- 2,000 a year. Closes one end of a robot's upper frame and bears a wheel-lift drive.
- Datum: u from the centreline, to the right as seen from outside; v above the rail; d inward from the outer face.
- Side walls: inner faces at u ±227; M5 at d 17, v 550, 620, 775; dowel tips at v 520, 790.
- Roof: underside at v 893.5; M5 at u ±80, d 17.
- Deck: M5 at u ±100, ±180, v 522.
- Lift drive: axis (-47, 560), 32 mm spigot, four M5 on a 44 mm circle; M5 stop at (-44.9, 525.4); M8 x 1 switch at (50, 541). Its crank loads the wall with 1,020 N, 20 mm outside it.
- Fan, 80 mm: centre (137, 734.5), screws 71.5 square; fingers must stay out.
- Outer cover: M4 at u ±203, v 560, 742.
- Air vents: on both sides, between the outer cover's top at v 762 and the lid's rim at v 802.
- Resistor: M4 at u -186, -34, v 680; lead bushing, 20 mm, at (-55, 745).
- M16 cable gland at (-85, 610).

The crank's load sets the thickness: 1,020 N x 20 mm puts about 20 N·m into the plate round the drive. I take 4 mm of 5052-H32. Stress there is estimated near 60 MPa, and 80 at a screw, both still to be tested.

One laser-cut blank is bent with a 5 mm inside radius. Returns 31 mm deep run down both sides and meet the side walls; a ledge 220 mm wide at the top carries the roof. The wall therefore needs no corner brackets.

The holes in returns and ledge lie close to the bends, so they are drilled afterwards, in a jig. The M5 ones take clinch nuts, as nobody can hold a loose nut inside the closed frame. The returns' dowel holes are 7 mm, to clear the tips.

The fan's guard is cut in the wall itself: slots 7 mm high with 3.5 mm bars between them. The switch's thread is tapped directly in the plate.

CAD program (FreeCAD, mm):

```python
"""End wall. x is the brief's u and y its v; z points outward, with the outer face on z = -7, so d = -7 - z."""

import math

import FreeCAD as App
import Part
from FreeCAD import Vector

LONG_FACE, SHORT_FACE = 238, 338  # from the middle to the carriers' outer faces
WALL_T, WALL_BEND = 4, 5  # thickness and inside bend radius of the walls, in which the lifts' cranks are borne
WALL_W = -7  # the walls' outer face
SIDE_Y = LONG_FACE + WALL_W
WALL_Z0, WALL_Z1 = 505, 830
END_RETURN = 31
WEB_X0 = 308
WEB_X1 = 320
WEB_X = (WEB_X0 + WEB_X1) / 2
POST_SCREW_Z = (550, 620, 775)
POST_DOWEL_Z = (520, 790)
DOWEL_D = 5
DECK_SCREW_Z = 522
END_SCREW_U = (-180, -100, 100, 180)
ROOF_Z = 895.5
ROOF_T = 2
ROOF_SEAT, ROOF_SEAT_W, ROOF_SCREW_PITCH = ROOF_Z - ROOF_T, 220, 160  # the roof lies on the beam and on a ledge of each end wall
LOOM_HOLE, GLAND_HOLE = 20, 16.2  # for a snap bushing and an M16 gland
END_LOOM = (-85, 610)
WALL_VENT, WALL_VENT_AT, BREATHER_D, BREATHER_PITCH, BREATHER_Z = (56, 7), (137, 766), 8, 32, 784  # a slot and four holes, twice over each upper cover
FAN_PITCH = 71.5
GRILLE_PITCH = 10.5
GRILLE = (60, 70, 74, 70, 60, 40)
FAN_AT = (WALL_VENT_AT[0], WALL_VENT_AT[1] - 3 * GRILLE_PITCH)
RESISTOR_PITCH = 152
RESISTOR_AT = (-110, 680)
RESISTOR_WAY = (-55, 745)
CLEAR = {3: 3.4, 4: 4.5, 5: 5.5, 6: 6.6, 8: 9}  # clearance holes
CLINCH = {3: (4.2, 6.3, 1.5), 4: (5.4, 7.9, 2), 5: (6.4, 8.7, 2)}  # hole, body, height of self-clinching nuts
UPPER_SCREWS = [(u, v) for u in (-203, 203) for v in (560, 742)]
B6002 = (15, 20.4, 32, 9)
CRANK_R = 24
CRANK_HUB = 36
CRANK_TIP = 22
DEAD_LEAN = 40
SHORT_CRANK = (-47, 560)
CRANK_PAST = 5
CRANK_STOP_D = 16
LIFT_PCD = 44
SHORT_SWITCH = (50, 541)
X, Y, Z = Vector(1, 0, 0), Vector(0, 1, 0), Vector(0, 0, 1)


def ring(radius, count, start=45):
    return [(radius * math.cos(math.radians(start + k * 360 / count)), radius * math.sin(math.radians(start + k * 360 / count))) for k in range(count)]


def grid(along, across, at=(0, 0)):
    return [(at[0] + i * along / 2, at[1] + j * across / 2) for i in (-1, 1) for j in (-1, 1)]


def pair(pitch, at=(0, 0)):
    return [(at[0] - pitch / 2, at[1]), (at[0] + pitch / 2, at[1])]


def both_hands(spots):
    return [(s * u, v) for s in (-1, 1) for u, v in spots]


def lean(start, length, angle, hand):
    """A point down from start, at an angle to the plumb line; hand is -1 where it leans to the left."""
    return start[0] + hand * length * math.sin(math.radians(angle)), start[1] - length * math.cos(math.radians(angle))


CRANK_LEAN = DEAD_LEAN - CRANK_PAST
CRANK_FLANK = math.degrees(math.acos((CRANK_HUB - CRANK_TIP) / 2 / CRANK_R))


def linkage(crank, hand):
    """Stop of a lift whose wheels are down."""
    pin = lean(crank, CRANK_R, CRANK_LEAN, hand)
    return lean(pin, (CRANK_TIP + CRANK_STOP_D) / 2, CRANK_LEAN - CRANK_FLANK, hand)


SHORT_STOP = linkage(SHORT_CRANK, 1)


def holes(points, into, diameter, depth):
    """Holes that go in from the given points."""
    return [Part.makeCylinder(diameter / 2, depth, point, into) for point in points]


def wall_holes(spots, diameter):
    """Holes through the wall, from its outer face."""
    return holes([Vector(u, v, WALL_W) for u, v in spots], Vector(0, 0, -1), diameter, WALL_T)


def slot(length, width, at):
    """A slot through the wall, of the given overall length."""
    r = width / 2
    h = length / 2 - r

    def point(u, v):
        return Vector(at[0] + u, at[1] + v, WALL_W)

    outline = Part.Wire([
        Part.LineSegment(point(-h, -r), point(h, -r)).toShape(),
        Part.Arc(point(h, -r), point(h + r, 0), point(h, r)).toShape(),
        Part.LineSegment(point(h, r), point(-h, r)).toShape(),
        Part.Arc(point(-h, r), point(-h - r, 0), point(-h, -r)).toShape(),
    ])
    return Part.Face(outline).extrude(Vector(0, 0, -WALL_T))


def flange(at, out, up, width, height, thick, radius=None):
    """A right-angle bend, of radius thick if none is given, and its flange. at: the middle of the sheet's outer face where the bend starts."""
    inner = radius or thick
    outer = inner + thick
    along = out.cross(up) * width
    start = at - along * 0.5
    c = math.sqrt(0.5)

    def point(u, v):
        return start + out * u + up * v

    section = Part.Wire([
        Part.Arc(point(0, 0), point(outer * c, outer - outer * c), point(outer, outer)).toShape(),
        Part.LineSegment(point(outer, outer), point(outer, height)).toShape(),
        Part.LineSegment(point(outer, height), point(inner, height)).toShape(),
        Part.LineSegment(point(inner, height), point(inner, outer)).toShape(),
        Part.Arc(point(inner, outer), point(inner * c, outer - inner * c), point(0, thick)).toShape(),
        Part.LineSegment(point(0, thick), point(0, 0)).toShape(),
    ])
    return Part.Face(section).extrude(along)


def block(x0, x1, y0, y1, z0, z1):
    return Part.makeBox(x1 - x0, y1 - y0, z1 - z0, Vector(x0, y0, z0))


def lift_seat(crank, stop, switch):
    """What a wall needs for a lift drive, its stop and its switch."""
    return [
        *wall_holes([crank], B6002[2] + 0.3),
        *wall_holes([(crank[0] + u, crank[1] + v) for u, v in ring(LIFT_PCD / 2, 4)], CLEAR[5]),
        *wall_holes([stop], CLINCH[5][0]),
        *wall_holes([switch], 8),  # M8 x 1
    ]


RESISTOR_SCREWS = pair(RESISTOR_PITCH, RESISTOR_AT)
END_HALF = SIDE_Y - WALL_T
END_DRILLED = [  # points, direction and diameter of the holes in the ledge and the returns; they lie near the bends, and are drilled after bending
    ([Vector(u, ROOF_SEAT, WEB_X - SHORT_FACE) for u, _ in pair(ROOF_SCREW_PITCH)], Y * -1, CLINCH[5][0]),
    *[
        ([Vector(s * END_HALF, z, WEB_X - SHORT_FACE) for z in heights], X * -s, diameter)
        for s in (-1, 1)
        for heights, diameter in ((POST_SCREW_Z, CLINCH[5][0]), (POST_DOWEL_Z, DOWEL_D + 2))
    ],
]

bend, height = WALL_BEND + WALL_T, WALL_Z1 - WALL_Z0
wall = block(bend - END_HALF, END_HALF - bend, WALL_Z0, WALL_Z1, WALL_W - WALL_T, WALL_W)
bent = [
    flange(Vector(s * (END_HALF - bend), WALL_Z0 + height / 2, WALL_W), X * s, Z * -1, height, END_RETURN, WALL_T, WALL_BEND)
    for s in (-1, 1)
]
bent.append(block(-ROOF_SEAT_W / 2, ROOF_SEAT_W / 2, WALL_Z1, ROOF_SEAT - bend, WALL_W - WALL_T, WALL_W))
bent.append(flange(Vector(0, ROOF_SEAT - bend, WALL_W), Y, Z * -1, ROOF_SEAT_W, END_RETURN, WALL_T, WALL_BEND))
wall = wall.fuse(bent).removeSplitter()

cuts = []
for points, into, diameter in END_DRILLED:
    cuts += holes(points, into, diameter, WALL_T)
cuts += lift_seat(SHORT_CRANK, SHORT_STOP, SHORT_SWITCH)
cuts += wall_holes([(u, DECK_SCREW_Z) for u in END_SCREW_U], CLEAR[5] + 0.5)
cuts += wall_holes([RESISTOR_WAY], LOOM_HOLE)
cuts += wall_holes(UPPER_SCREWS + RESISTOR_SCREWS, CLINCH[4][0])
cuts += wall_holes(grid(FAN_PITCH, FAN_PITCH, FAN_AT), CLEAR[4])
cuts += wall_holes([END_LOOM], GLAND_HOLE)
cuts += [slot(*WALL_VENT, at) for at in both_hands([WALL_VENT_AT])]
cuts += wall_holes(both_hands([(WALL_VENT_AT[0] + k * BREATHER_PITCH, BREATHER_Z) for k in (-1.5, -0.5, 0.5, 1.5)]), BREATHER_D)
for row, length in enumerate(GRILLE, 1):  # finger guard of the fan
    cuts.append(slot(length, WALL_VENT[1], (WALL_VENT_AT[0], WALL_VENT_AT[1] - GRILLE_PITCH * row)))

result = wall.cut(cuts)
Part.show(result)
```
